Each planet gear of a compact track drive turns on its own pin. Three pins go into every drive, 600 a year.

- The lower end is held in an 18 mm thick steel flange, in a reamed hole of 19.96 mm.
- Above the flange come a 1 mm thrust washer, 20 mm of width for the planet and another 1 mm washer.
- A drawn-cup needle bearing for a 20 mm shaft, 16 mm wide, runs straight on the pin at 875 rpm.
- A flat plate lies across the pin's upper end and has to be held down there.
- The planet loads the pin with 3.2 kN at mid-width, in both directions.
- It runs in grease for the drive's whole life.

Because the needles run on the pin itself, its surface is a bearing race. It has to be hard and ground, while the core stays tough under a reversing load. That calls for case-hardened 16MnCr5.

The pin is a plain cylinder, 20 mm in diameter and 40 mm long: 18 mm in the flange, 20 mm for the planet and two washers. One diameter from end to end can be ground in a single pass. It also gives 0.04 mm of interference in the flange, so nothing else has to hold it there.

I size it as if the upper plate gave no support. The load acts 11 mm above the flange, which makes 35 N m and 45 MPa in bending.

An M8 thread, 15 mm deep, takes the plate's screw. Its drilled hole ends above the flange, so the most stressed section is solid. The thread is plugged during hardening to keep it soft. Chamfers at both ends help in pressing and in fitting the bearing.

The part in OpenSCAD (millimetres):

```openscad
// Planet pin.

$fn = 96;

PITCH = 1.25;  // ISO 261, M8
LEAD = 0.5;  // lead-in of tapped and reamed holes
RUN_OUT = 2.5;  // pitches drilled beyond a blind thread
GEAR_W = 20;
PIN_D = 20;
THRUST_T = 1;
CARRIER_T = 18;
PIN_L = CARRIER_T + GEAR_W + 2 * THRUST_T;
BOTTOM_CHAMFER = 1;
TOP_CHAMFER = 0.8;

// ring screw
HOLE_D = 8;
HOLE_DEPTH = 15;
PILOT_D = 6.8;
POINT = 140;

eps = 0.01;

module pin_body() {
    r = PIN_D / 2;
    rotate_extrude()
        polygon([
            [0, 0],
            [r - BOTTOM_CHAMFER, 0],
            [r, BOTTOM_CHAMFER],
            [r, PIN_L - TOP_CHAMFER],
            [r - TOP_CHAMFER, PIN_L],
            [0, PIN_L]
        ]);
}

// Tapped hole going down from z = 0, with its lead-in, pilot and drill point.
module tapped_hole() {
    r = HOLE_D / 2;
    pilot_r = PILOT_D / 2;
    pilot_depth = HOLE_DEPTH + RUN_OUT * PITCH;
    rotate_extrude()
        polygon([
            [0, eps],
            [0, -pilot_depth - pilot_r / tan(POINT / 2)],
            [pilot_r, -pilot_depth],
            [pilot_r, -HOLE_DEPTH],
            [r, -HOLE_DEPTH],
            [r, -LEAD],
            [r + LEAD, 0],
            [r + LEAD, eps]
        ]);
}

difference() {
    pin_body();
    translate([0, 0, PIN_L]) tapped_hole();
}
```
